To check its span, a balance lowers a built-in 1 kg weight onto its cell. The part wanted here is the swinging frame that carries the weight. Datum: the middle of its pivot axis; y rearward, z up, mm.

- It swings on two 3 mm pins between fixed cheeks, whose inner faces are at x = ±34.5.
- From y = 29 to 57 a floor joins the cheeks, its top at z = -21, with bends of 3 mm inside radius.
- Weight: a bar 34 across, axis at y = 45, z = 1, lowered in from above. It is carried on 12 mm necks that run from x = ±30.9 to ±40, with centring cones just inside them.
- Two cams turn at y = 75, z = 0, with rims from x = ±30.5 to ±34. Parked, their tops are at z = 10.8; they sink 7.8.
- The weight must go down 2.4 onto hooks; the frame then drops at least 2 further.
- Hooks and screw heads fill the space to x = ±29.
- Load 20 N: the weight plus hold-down springs.
- Both ends must move together.
- 4,000 a year.

Two arms joined by a bridge rise and fall as one. That makes a U of 3 mm stainless 304, laser-cut and bent, since 4,000 a year do not pay for a stamping tool. The pivot holes are drilled and reamed after bending, so they are in line.

- **Travel:** the weight hangs at 45 of the 75 mm between pivot and cam, so 7.8 mm at the cam gives 4.7 mm at the weight: 2.4 mm down to the hooks and 2.3 mm clear.
- **Floor:** the arms sink to z = -17.6, and the floor's bends begin at z = -18. The frame has 0.5 mm of play to each side, but even an arm that lies against its cheek stays 0.4 mm above the bend. With a lower edge 2 mm deeper, the arms would pass the bends by only 0.08 mm, and one could catch when it is only about 0.9 mm clear of the weight, not 2.
- **Arms:** 62 mm apart inside, they leave 0.1 mm to each cone and 2 mm to the hooks' screws. They pass under the weight and hold its necks in 90° notches, which centre it.
- **Strength:** about 5.8 mm of height is left below a notch. 4 N x 45 mm / 17 mm³ = 11 MPa.
- **Bridge:** 22 mm wide and 2 mm behind the weight, so the bar can be lowered in.
- **Bend:** in front of the bridge the arms stop 1 mm below the bend, so only the bridge's width is folded.

The model, in build123d:

```python
"""Lifter. The origin is 8 mm in front of the pivot axis and 41 mm below it."""

import math
from build123d import *

CUT, KEEP = Mode.SUBTRACT, Mode.INTERSECT
PRESS = 0.02
WEIGHT_Y = 53
WEIGHT_Z = 42
ARM_NECK = 12
LIFTER_T = 3
LIFTER_HALF = 34
LIFTER_TOP = 66
LIFTER_WEB = (72, 94)
ARM_PIVOT = (8, 41)
PIN_D = 3
CAM_AT = (83, 41)
CAM_D = 14
CAM_THROW = 4
CAM_FLAT = 0.2


def outline(points):
    """A sketch through points (x, y); a third number rounds that corner."""
    with BuildSketch() as sketch:
        Polygon(*[p[:2] for p in points], align=None)
        for x, y, radius in (p for p in points if len(p) == 3):
            fillet(sketch.vertices().sort_by_distance((x, y, 0))[0], radius)
    return sketch.sketch


def mirrored(half):
    return half + [(-x, *rest) for x, *rest in reversed(half)]


def channel(half, z_web, z_tip, t):
    """The section of a sheet bent to a U, at an inside radius of one thickness."""
    way = math.copysign(t, z_tip - z_web)
    return outline(mirrored([(half, z_web, 2 * t), (half, z_tip), (half - t, z_tip), (half - t, z_web + way, t)]))


def vee(y, z, neck, top):
    """A square notch in which a neck at (y, z) lies, from its rear horn to its front one."""
    apex = z - neck / 2 * math.sqrt(2)
    return [(y + top - apex, top, 1), (y, apex, 2), (y - top + apex, top, 1)]


(y, z), (front, back), tail = ARM_PIVOT, LIFTER_WEB, CAM_AT[1] + CAM_THROW + CAM_D / 2 - CAM_FLAT
neck = LIFTER_TOP - 2 * LIFTER_T - 1
with BuildPart() as lifter:
    with BuildSketch(Plane.XZ):
        add(channel(LIFTER_HALF, LIFTER_TOP, 0, LIFTER_T))
    extrude(amount=-back)
    with BuildSketch(Plane.YZ):
        add(outline([(y - 5, z + 5, 4), (y - 5, z - 5, 4), (WEIGHT_Y - 12, 28.5, 10), (WEIGHT_Y + 6, 28.5, 6), (front - 1, 37, 6), (front - 1, tail, 1), (back, tail, 1), (back, LIFTER_TOP),
                     (front, LIFTER_TOP), (front, neck, 1), (WEIGHT_Y + 9, neck, 3), (WEIGHT_Y + 9, 39, 1), *vee(WEIGHT_Y, WEIGHT_Z, ARM_NECK, 39),
                     (WEIGHT_Y - 14, 39, 10), (y + 5, z + 5, 4)]))
        with Locations(ARM_PIVOT):
            Circle((PIN_D - PRESS) / 2, mode=CUT)
    extrude(amount=LIFTER_HALF, both=True, mode=KEEP)

result = lifter.part
```
